A servo's arm sticks out through a hatch in an aircraft's wing or tail. Cover it against the air stream and leave the pushrod its way out aft.

Datum: the servo's axis fore and aft, the hatch's outer face for depth. The hatch's slot is 17 mm wide and reaches 19 mm ahead of and behind the axis. The arm's 28 mm radius ends in a ball link of 11 mm diameter. In the wing the axis lies 15.35 mm inside the face and the arm swings 20° each way; in the tail, 16.05 mm and 25°. Arm, link and screw reach 6.2 mm to either side of the slot's middle.

One cover must serve both places. It sits in 43 m/s of air, fog and sun, at up to 70 °C. 160 a year.

One shape for wing and tail means sizing it for both swings. The wing's link reaches deepest, 28 - 15.35 + 5.5 = 18.2 mm. I make the blister 21 mm high with 1.2 mm walls, which leaves 1.6 mm under the roof. The tail's link swings furthest forward, and clears the sloping front by 1 mm. Inside, 19.6 mm of width leaves over 3 mm at each side.

The front slopes at 45° and runs into the roof by a 12 mm radius. That eases the air over it. It also lets the cover be printed standing on its open rear edge without supports. ASA stands sun and heat, and printing needs no tool.

A flange 1 mm thick and 32 mm wide gives 5 mm of bonding face along each side, outside the hatch's slot. The rear is fully open, so the rod can move up and down as the arm swings.

CAD program (CadQuery, mm):

```python
"""Servo cover. A blister over the servo's arm, open at the rear for the pushrod."""

import math
import cadquery as cq

COVER_Y = (-30, 33)
COVER_WIDTH = 32
COVER_DEPTH = 21
COVER_WALL = 1.2


def sin(a):
    return math.sin(math.radians(a))


rear, front = COVER_Y


def blister(wall):
    toe, high = front - 1 - wall / sin(45), COVER_DEPTH - wall
    return (
        cq.Workplane("YZ")
        .polyline([(rear, 0), (toe, 0), (toe - high, high), (rear, high)])
        .close()
        .extrude(11 - wall, both=True)
        .edges("|X")
        .edges(">Z")
        .edges(">Y")
        .fillet(12 - wall)
    )


flange = (
    cq.Workplane("XY", origin=(0, rear, 0))
    .box(COVER_WIDTH, front - rear, 1, centered=(True, False, False))
    .edges("|Z and >Y")
    .fillet(4)
)
cover = flange.union(blister(0)).cut(blister(COVER_WALL))

result = cover
```
